Low on a delivery robot's nose, this band covers and spreads the light of two LED strips, which shine out of slots in an upright apron wall. The wall is bowed to a 993 mm radius, turns into 68 mm corners, and ends on both flanks 121 mm behind its foremost point; above it a lip stands out 7 mm, and the bumper's top lies 46 mm below that lip. The slots run from 160 to 240 mm either side of the middle, 6 to 20 mm under the lip. Mop water and shoes reach it, and 200 are needed each year.

Frosted acrylic, 2 mm thick, turns two short strips into an even glow and passes more light than an opal plastic skin would. One piece goes right round the nose to the apron's ends, so no joint lies near the slots and water finds no seam there. The sheet is thermoformed, because it must follow both the shallow bow and the tight corners; its lower edge is then routed.

The band starts 1 mm under the lip and is 31 mm high at the sides, which covers the slots with 12 mm to spare below. Across the middle its lower edge steps up by 8 mm, with sloped, rounded ends.

With its bonding film of 0.18 mm it stands 2.2 mm off the wall. The lip is 7 mm deep, so the band stays 4.8 mm behind the lip's edge, where knocks from ahead meet lip and bumper first.

The part in CadQuery (millimetres):

```python
"""Light band, in the robot's place: x from the middle, y forward from the drive wheels' axis, z up from the floor.
The lip starts at z = 112, and the apron wall's foremost point lies at y = 368."""

import math
import cadquery as cq

FILM = 0.18
SEAM = 2
HALF_W, FRONT, WAIST_Y, TAPER = 285, 375, 25, 1.5  # the sides taper by the forming tool's draft
FRONT_R, FRONT_CORNER = 1000, 75
SLOT_Y = 245
APRON_INSET = 7
BAND_Z, BAND_T, BAND_NOTCH = (80, 111), 2, (150, 8)


def tan(degrees):
    return math.tan(math.radians(degrees))


def cos(degrees):
    return math.cos(math.radians(degrees))


def corner_centre(end, bow, corner):
    y = end
    for _ in range(12):
        x = HALF_W - abs(y - WAIST_Y) * tan(TAPER) - corner / cos(TAPER)
        y = end - bow + math.sqrt((bow - corner) ** 2 - x * x)
    return cq.Vector(x, y)


def light_band_form(wall):
    """The body's outline ahead of the seam: bowed front, round corners and sides that taper from the waist."""
    inset = APRON_INSET - FILM - BAND_T + wall
    corner_r = FRONT_CORNER - inset
    front = corner_centre(FRONT, FRONT_R, FRONT_CORNER)
    a = front + (front - cq.Vector(0, FRONT - FRONT_R)).normalized() * corner_r
    b = front + cq.Vector(cos(TAPER), math.sin(math.radians(TAPER))) * corner_r
    y = SLOT_Y + SEAM
    x = HALF_W - inset / cos(TAPER) - (y - WAIST_Y) * tan(TAPER)
    return (
        cq.Workplane("XY", origin=(0, 0, BAND_Z[0]))
        .moveTo(-x, y)
        .lineTo(-b.x, b.y)
        .radiusArc((-a.x, a.y), corner_r)
        .radiusArc((a.x, a.y), FRONT_R - inset)
        .radiusArc((b.x, b.y), corner_r)
        .lineTo(x, y)
        .close()
        .extrude(BAND_Z[1] - BAND_Z[0])
    )


def band_notch():
    (x, rise), low = BAND_NOTCH, BAND_Z[0]
    points = [
        (x + 2 * rise, low - rise),
        (x - 2 * rise, low + rise),
        (2 * rise - x, low + rise),
        (-x - 2 * rise, low - rise),
    ]
    return cq.Sketch().polygon(points + points[:1]).vertices(">Y").fillet(12).reset()


notch = cq.Workplane("XZ").placeSketch(band_notch()).extrude(-400)

result = light_band_form(0).cut(light_band_form(BAND_T)).cut(notch)
```
